- Safety catch of a scissor jack: two hang on one latch and hold the load when the oil is let out.
- Datum: the latch shaft's axis; x toward the teeth, z up.
- Both are fixed to a 25 mm square steel bar at x 13.5 to 38.5, z ±12.5.
- The toothed link is 15 mm thick. Its top is at z -27, its teeth 9 mm high. A caught tooth's face is at x 138 and leans 5 degrees.
- The link's middle is 3 mm outboard of the pawl's. A scissor arm moves 11.5 mm outboard of the pawl's middle.
- The release pin turns about x -7, z -57 and reaches 28 mm. It stands nearly upright, swings toward the teeth and down, and must lift the latch.
- The lowered table reaches z 39.
- Load 26 kN each; gritty; 2,000 a year.

The load must pull the pawl into the tooth, never out. The line from the contact to the shaft rises 9 degrees, while the nose leans 5 like the tooth, so the push draws it in by about 4 degrees.

The nose reaches down to z -27 and uses the full 9 mm of tooth. Pawl and link overlap by 12 mm, so the contact carries 26,000 / (12 x 9) = 240 MPa. The push runs about 21 mm below the middle of the body, which is 31 mm deep behind the nose. The contact's middle also lies 1.5 mm outboard of the pawl's. Bending both ways and thrust together give some 317 MPa. S355 would leave little margin, so it is 15 mm wear steel of 450 HB, which also resists the clicking teeth.

The body butts against the bar's face, and a heel passes under the bar down to z -47, where the release pin pushes it. One cut profile serves both sides. It is preheated and welded to the bar, then powder-coated.

The part in CadQuery (millimetres):

```python
"""Pawl. The origin is the latch shaft; the teeth lie toward -X, and Y is up. The tip's face leans 4 degrees from square to the line from there, so load draws it in.
The heel lies under the square bar; the release pin pushes the heel of one of the two pawls."""

import cadquery as cq

HEAVY_T = 15
PAWL = [(-38.5, -12.5), (-38.5, 15), (-136, 15), (-140, 11), (-140, -1), (-137.7, -27), (-134, -27), (-124, -16), (-50, -13)]
PAWL_HEEL = [(-24, -26), (-20, -47), (-10, -47), (-10, -12.5)]

result = cq.Workplane("XY").polyline(PAWL + PAWL_HEEL).close().extrude(HEAVY_T / 2, both=True)
```
